Each shoulder strap of a patient harness is held on a backrest plate at one point, and has to swivel there to suit the shoulder. Please design what holds it down.

The strap is padded fabric, 72 mm wide and 5 mm thick, with two 6 mm holes 32 mm apart along its middle; either may be used. Behind it, the backrest has an M5 thread on the swivel axis. The screw's head is 9.5 mm across. The strap only steadies a leaning trunk, so reckon with about 100 N along it. The part faces the patient's back, so no sharp edges. Two per machine, 120 a year.

A 9.5 mm screw head would sink into the padding and could pull through its 6 mm hole. A disc 30 mm across spreads the clamping over about 680 mm², some sixteen times the head's own contact area.

Being round, it holds the strap the same way at any angle, and it stays clear of the second hole, whose near edge is 29 mm from the axis.

It is laser cut from 3 mm 5052 sheet with a 6 mm hole for the M5 screw. Tumbling rounds the edges that face the patient, and anodising keeps sweat off the metal.

CAD program (FreeCAD, mm):

```python
"""Strap clamp."""

import FreeCAD as App
import Part
from FreeCAD import Vector

BACK_T = 3
SHOULDER_CLAMP_D = 30


def disc(d, z0, z1, at=(0, 0)):
    return Part.makeCylinder(d / 2, z1 - z0, Vector(at[0], at[1], z0))


clamp = disc(SHOULDER_CLAMP_D, 0, BACK_T)
result = clamp.cut(disc(6, -0.5, BACK_T + 0.5))
Part.show(result)
```
